Design one link of the tracks that carry a 680 kg robot through fires. A robot has 128, so 5,120 are needed a year.

- Pitch 56, hinged to identical links by steel pins with an 8 mm knurled head and a 7.92 shank, 136 long. Links bend 65° inward and 30° outward.
- Two sprocket discs, 10 thick, drive it. Their inner faces are 34 either side of the middle, and their tooth gaps have a radius of 10.
- Road wheels, 64 wide, roll on the inside. Their central groove is 14 wide and 27 deep and must keep the track from running off.
- Peak pull 3.9 kN, 3.42 from the drive and 0.44 from the spring that keeps the track taut, with the track possibly red hot.
- At most 150 wide.
- It must grip rubble and ramps. No grease, no rubber.

At 5,120 a year a foundry pattern pays, while milling this shape from solid would waste most of the steel. It is sand-cast with 2° draft. Cast faces are too rough for a hinge, so they are milled to 0.2 side play. At the end with two eyes these carry 1.5 of stock on each side. The end with three is cast as one solid bar, and its two gaps, 34.4 wide and 19 deep, are milled out whole.

Three eyes at one end mesh with two at the other. They have a radius of 9, which sits in the tooth gap with 1 to spare. The row of three is drilled and then reamed to 7.98 to grip the pin's head, since a drill alone cuts too wide for that; the other is drilled 8.2 to turn. With 4.9 of wall over 68 of eye width, 3.9 kN gives 6 MPa in the eyes. Where the pad and struts join the two eyes some 400 mm² is left, which makes about 10 MPa on average and leaves a lot for heat.

The link is 140 wide and open on both sides of the centre pad for the teeth. A horn, 11 thick, stands 23 deep in the wheel groove. Underneath, a cross bar reaches 32 below the pin for grip. Nothing on the robot is screwed to the links, so the pad has no bosses or screw holes. Four to a link would mean 20,480 holes a year, drilled for nothing.

The model, in CadQuery:

```python
"""Track link."""

import math
import cadquery as cq

SIDES = (1, -1)
LINK_PITCH = 56
LINK_W = 140
KNUCKLE_R, GROUSER_H, GROUSER_T, LINK_DRAFT = 9, 32, 10, 2
KNUCKLE_IN, KNUCKLE_OUT, KNUCKLE_PLAY, LINK_STOCK, NOTCH, NOTCH_R = 22, 56, 0.2, 1.5, 13, 4
PAD_HALF, HORN_T, HORN_L, HORN_H = 31, 11, 24, 32
PIN_TIGHT = 7.98
PIN_FREE = 8.2


def outline(*points):
    return cq.Workplane("XY").polyline(points).close()


def rounded(size, radius, at=(0, 0, 0)):
    sketch = cq.Sketch().rect(*size).vertices().fillet(radius).reset()
    return sketch.moved(cq.Location(cq.Vector(*at)))


def knuckle(start, end, y):
    """A knuckle, turned about its pin; its ends are crowned for draft."""
    crown = KNUCKLE_R * math.tan(math.radians(LINK_DRAFT))
    section = outline((start, y), (end, y), (end - crown, y + KNUCKLE_R), (start + crown, y + KNUCKLE_R))
    return section.revolve(360, (0, y, 0), (1, y, 0))


def drafted(points, up, down):
    upper = outline(*points).extrude(up, taper=LINK_DRAFT)
    return upper.union(outline(*points).extrude(-down, taper=LINK_DRAFT))


def link_casting():
    """The link as it leaves the sand: pins along x, the grouser below the parting, the horn above it."""
    half, near, far, gap = LINK_W / 2, NOTCH - LINK_STOCK, LINK_PITCH - NOTCH + LINK_STOCK, KNUCKLE_IN - LINK_STOCK
    part = knuckle(-half, half, 0)
    for s in SIDES:
        part = part.union(knuckle(*sorted((s * gap, s * (KNUCKLE_OUT + LINK_STOCK))), LINK_PITCH))

        # side struts: only the one at +x rises above the parting
        strut = [(s * (half - 9), 4), (s * (half - 1), 4), (s * (KNUCKLE_OUT - 2), far + 7), (s * (KNUCKLE_OUT - 10), far + 7)]
        if s > 0:
            part = part.union(drafted(strut, 5, 6))
        else:
            part = part.union(outline(*strut).extrude(-6, taper=LINK_DRAFT))

    pad = [(gap, 1), (gap, near), (PAD_HALF, near + 4), (PAD_HALF, LINK_PITCH - 1), (gap + 0.6, LINK_PITCH - 1), (gap + 0.6, far)]
    part = part.union(drafted([*pad, *[(-x, y) for x, y in pad[::-1]]], KNUCKLE_R - 0.2, 0.5))

    for s in SIDES:
        rib = outline((s * (gap - 7), 5), (s * (gap - 1), 5), (s * (PAD_HALF - 1), far + 6), (s * (PAD_HALF - 7), far + 6))
        part = part.union(rib.extrude(-6, taper=LINK_DRAFT))  # ribs

    grouser = (
        cq.Workplane("XY")
        .placeSketch(
            rounded((LINK_W - 1, GROUSER_T), 3),
            rounded((LINK_W - 3, GROUSER_T - 2), 3, (0, 0, 8 - GROUSER_H)),
            rounded((LINK_W - 16, GROUSER_T - 3), 3, (0, 0, -GROUSER_H)),
        )
        .loft(ruled=True)
    )
    horn = (
        cq.Workplane("XY")
        .placeSketch(
            rounded((HORN_T, HORN_L), 2.5, (0, LINK_PITCH / 2, KNUCKLE_R - 1)),
            rounded((HORN_T - 3, HORN_L - 12), 2.5, (0, LINK_PITCH / 2, HORN_H)),
        )
        .loft()
    )
    return part.union(grouser).union(horn)


NOTCH_FLOOR = -KNUCKLE_R - 1
LINK_NOTCHES = [  # milled for the neighbours' knuckles: from x, to x, from y, to y
    *[(*sorted((s * (KNUCKLE_IN - KNUCKLE_PLAY), s * (KNUCKLE_OUT + KNUCKLE_PLAY))), -NOTCH - 2, NOTCH) for s in SIDES],
    *[(*sorted(ends), LINK_PITCH - NOTCH, LINK_PITCH + NOTCH + 2) for ends in ((-KNUCKLE_IN, KNUCKLE_IN), (KNUCKLE_OUT, LINK_W / 2), (-KNUCKLE_OUT, -LINK_W / 2))]]


def make_track_link():
    part = link_casting()
    for x0, x1, y0, y1 in LINK_NOTCHES:
        notch = rounded((x1 - x0, y1 - y0), NOTCH_R, ((x0 + x1) / 2, (y0 + y1) / 2, NOTCH_FLOOR))
        part = part.cut(cq.Workplane("XY").placeSketch(notch).extrude(HORN_H))
    for y, d in ((0, PIN_TIGHT), (LINK_PITCH, PIN_FREE)):
        part = part.cut(cq.Workplane("YZ").center(y, 0).circle(d / 2).extrude(LINK_W, both=True))
    return part


result = make_track_link()
```
